A 60 Hz transformer core is closed by this yoke, which joins the ends of an E-shaped packet's three legs. From the E's centre line, the middle leg is 57 mm wide, the windows on each side 28.5 mm wide and 85.5 mm long, and the outer legs 28.5 mm, 171 mm in all, with a stack of 114 mm; the middle leg carries a peak of 1.36 T. The outer legs' end corners are chamfered by 1 mm. Hoist tongs lift core and coil, about 200 N, by one 10 mm hole in the E and one in the yoke; the E's holes are 142.5 mm apart and centred in its own yoke. 3,000 cores are built a year.

The flux of the middle leg splits in two, so the yoke needs half its width: 28.5 mm, at the same 1.36 T. That is also the width of the E's windows. Two Es stamped face to face leave strips of 171 × 28.5 mm, which are exactly these sheets, so the yoke costs no extra steel.

The sheets are 0.5 mm M400-50A to limit eddy currents, stacked to 114 mm under a press and welded. The two corners facing the E have 1 mm chamfers. With those on the E they form a groove at each outer end for a weld that holds the butt joint shut. The flux between the two welds adds up to nothing, so they don't form a loaded turn.

Two 10 mm holes on 142.5 mm centres match the E's and leave 9.25 mm of steel round each for the tongs.

The model, in CadQuery:

```python
"""I packet."""

import cadquery as cq

TONGUE = 57
STACK = 114
LIMB = TONGUE / 2
CORE_HOLE_D, CORE_HOLE_PITCH = 10, 3 * TONGUE - LIMB  # in the four corners; the hoist's tongs take the core by the lower two
SEAM_V = 1  # groove for the weld, on the outside of each outer limb

packet = (
    cq.Workplane("XY")
    .box(3 * TONGUE, LIMB, STACK)
    .edges("|Z and <Y")
    .chamfer(SEAM_V)
    .faces(">Z")
    .workplane(origin=(0, 0, 0))
    .rarray(CORE_HOLE_PITCH, 1, 2, 1)
    .hole(CORE_HOLE_D)
)

result = packet
```
